The upright stands on the outer end face of a sliding arm. It carries a light receiver, the stop of a lift cable and a hose clip. 200 a year, outdoors.

Datum: on that end face, midway between the two lower of four M6 threads. They lie at ±16 mm, the upper pair 27 mm higher.
- The arm's end block is 62 mm wide about the datum and 47 mm deep, and its top is 40 mm above the datum. It has a shoulder 18 mm below datum, and a hinge boss 48 mm in front.
- Receiver bracket: flat against a face 38 mm behind datum, two M5 screws 28 mm inward, 57 and 137 mm up.
- Cable stop: on the outside, two M4 screws 8 and 22 mm in front, 109 mm up.
- Hose clip: M4 thread, 5 mm in front, 183 mm up.
- Room: 60 mm inward, 300 mm up.

The cable presses down with 60 N. Expect knocks of 100 N on the upper receiver screw. The receiver must not sway.

The receiver must stay put, so stiffness decides the section. A flat 3 mm strip, 76 mm wide, would bend nearly 4 mm under 100 N at the upper receiver screw. The same sheet bent to a channel with 52 mm flanges has about 4,000 mm³ against 11 N m, some 3 MPa, and hardly moves.

So it is 3 mm 5052 aluminium, cut by laser and bent twice, with a 4 mm inside radius. The back is 76 mm wide. That puts the rear flange's outside 38 mm behind the datum, where the bracket screws on directly, and leaves 4 mm on each side of the end block. The flanges reach 49 mm inward of the block's face, inside the 60 mm allowed.

The channel starts 15 mm below the datum, 3 mm above the block's shoulder, and is 292 mm tall. The flanges are cut away at a slant over the top 80 mm. A clinch nut holds the hose clip's screw, and an upright slot of 24 × 8 mm lies near the top.

The part in CadQuery (millimetres):

```python
"""Upright. A channel; the origin lies on the floor under the middle of its back's outside, 135 mm below the brief's datum and 3 mm outside it.
x runs inward, y to the rear and z up."""

import cadquery as cq

ARM_Y = 211
BEAM_T = 3
BEAM_R = 4
BEAM_ENDS = (-358, 180)
BUFFER_L = 20
OUTER_X = BEAM_ENDS[0]
UPRIGHT_CLIP = (22, 318)
FOOT_L = 47
FOOT_X = OUTER_X - BUFFER_L - FOOT_L
UPRIGHT_Y, UPRIGHT_W, UPRIGHT_FLANGE, UPRIGHT_Z = 238, 76, 52, (120, 412)
UPRIGHT_SCREWS = [(y, z) for y in (222, 254) for z in (135, 162)]
STOP_Z = 244
STOP_SCREWS_Y = (216, 230)
RECEIVER_AT = (-337, 279, 232)
BRACKET_SCREWS = [(60, -40), (60, 40)]
CLEAR = {3: 3.4, 4: 4.5, 5: 5.5, 6: 6.6, 8: 9, 10: 10.5}
CLINCH = {4: (5.4, 7.9), 5: (6.4, 8.7)}  # self-clinching nuts: hole, body

y, (low, top) = UPRIGHT_W / 2, UPRIGHT_Z

inside = (
    cq.Workplane("XY", origin=(BEAM_T, 0, low))
    .box(UPRIGHT_FLANGE, UPRIGHT_W - 2 * BEAM_T, top - low, centered=(False, True, False))
    .edges("|Z and <X")
    .fillet(BEAM_R)
)
top_slope = (
    cq.Workplane("XZ")
    .polyline([(20, top), (UPRIGHT_FLANGE, top - 80), (UPRIGHT_FLANGE, top)])
    .close()
    .extrude(y, both=True)
)
slot = cq.Workplane("YZ").center(0, top - 40).slot2D(24, 8, 90).extrude(BEAM_T)
back_holes = (
    cq.Workplane("YZ")
    .pushPoints([(p - UPRIGHT_Y, z) for p, z in UPRIGHT_SCREWS])
    .circle(CLEAR[6] / 2)
    .pushPoints([(p - UPRIGHT_Y, STOP_Z) for p in STOP_SCREWS_Y])
    .circle(CLEAR[4] / 2)
    .pushPoints([(ARM_Y + UPRIGHT_CLIP[0] - UPRIGHT_Y, UPRIGHT_CLIP[1])])
    .circle(CLINCH[4][0] / 2)
    .extrude(BEAM_T)
)
bracket_holes = (
    cq.Workplane("XZ", origin=(0, y, 0))
    .pushPoints([(RECEIVER_AT[0] - u - FOOT_X + BEAM_T, RECEIVER_AT[2] + v) for u, v in BRACKET_SCREWS])
    .circle(CLEAR[5] / 2)
    .extrude(BEAM_T)
)

result = (
    cq.Workplane("XY", origin=(0, 0, low))
    .box(UPRIGHT_FLANGE, UPRIGHT_W, top - low, centered=(False, True, False))
    .edges("|Z and <X")
    .fillet(BEAM_R + BEAM_T)
    .cut(inside)
    .cut(top_slope)
    .cut(slot)
    .cut(back_holes)
    .cut(bracket_holes)
)
```
